- A robot's upper arm swings on this axle, and the arm's leads pass through it.
- Datum: the axle's near end, distances along its axis.
- It turns in two 6805 bearings (25 mm bore, inner ring 28.8 mm across), at 0 to 7 mm and 92 to 99 mm. It must be located between them.
- The arm's printed hub surrounds it from 11 to 88 mm and must not work loose on it. The hub's near face has a recess round the axle, 28.8 mm across and 2 mm deep.
- A cable spool's spigot, 19.7 mm across and 27 mm long, is glued in at the near end.
- A bundle of leads 10 mm thick enters there and leaves sideways into a channel in the hub, 16 mm wide and 30 mm long, centred at 51 mm.
- Load: up to 400 N of belt pull at 78 mm. The belt's torque goes into the hub directly.
- Swing: ±120°. Dry room. 100 a year.

Leads through the middle call for a tube. A 20 mm bore takes the spool's spigot with 0.3 mm for glue, and leaves 2.5 mm of wall at the 25 mm bearing seats.

Between the bearings the body is 27 mm across, a press fit in the hub. Its far end is the shoulder for the far bearing. At the near end a collar of 28.5 mm, from 7 to 13 mm, does two jobs: it stops the hub, and it locates the near bearing while staying inside the 28.8 mm inner ring. A knurl beside the collar grips the plastic.

The leads leave by a window 30 mm long and 14 mm wide, as long as the hub's channel and a little narrower. Its edges are tumbled round so that they don't cut insulation.

6061-T6 tube saves most of the drilling and keeps the joint light. Both bearing seats are turned in one chucking, so they share an axis; the window is milled afterwards.

CAD program (build123d, mm):

```python
"""Shoulder axle. Knurled beside its collar. The harness runs in at its end and out through its window, whose edges are tumbled round."""

from build123d import *

LEAD_IN = 0.5  # chamfer on shafts and seats
AXLE_BORE = 20
SHOULDER_AXLE = [(25, 7), (28.5, 6), (27, 79), (25, 7)]
AXLE_WINDOW = (51, 30, 14)  # middle, length, width
CUT = Mode.SUBTRACT
X = Vector(1, 0, 0)
Z = Vector(0, 0, 1)


def facing(at, way, x_dir=None):
    """A place whose z points along way."""
    return Location(Plane(at, x_dir=x_dir, z_dir=way))


def length(steps):
    return sum(step for _, step in steps)


def slot(place, d, travel, depth, turn=0):
    """A slotted hole that goes down from a place."""
    with BuildSketch(place, mode=Mode.PRIVATE) as outline:
        SlotCenterToCenter(travel, d, rotation=turn)
    extrude(outline.sketch, amount=-depth, mode=CUT)


def shaft_outline(steps, edge=LEAD_IN):
    """(radius, z) along a stepped shaft; only its two ends are chamfered."""
    radii, points, z = [0, *(d / 2 for d, _ in steps), 0], [], 0
    for k, (d, step) in enumerate(steps):
        r = d / 2
        start, end = (edge if r - other > 1.5 * edge and not other else 0 for other in (radii[k], radii[k + 2]))
        points += [(r - start, z), (r, z + start)][not start:] + [(r, z + step - end), (r - end, z + step)][:1 + bool(end)]
        z += step
    return points


def turn(steps, bore=0, edge=LEAD_IN):
    """Revolves a stepped shaft about z; a bore runs through and is chamfered for the cables."""
    r, top = bore / 2, length(steps)
    inside = [(r + edge, top), (r, top - edge), (r, edge), (r + edge, 0)] if bore else [(0, top), (0, 0)]
    with BuildSketch(Plane.XZ, mode=Mode.PRIVATE) as half:
        Polygon(*shaft_outline(steps, edge), *inside, align=None)
    revolve(half.sketch, Axis.Z)


middle, long, wide = AXLE_WINDOW
with BuildPart() as axle:
    turn(SHOULDER_AXLE, AXLE_BORE)
    slot(facing((AXLE_BORE, 0, middle), X, Z), wide, long - wide, AXLE_BORE)

result = axle.part
```
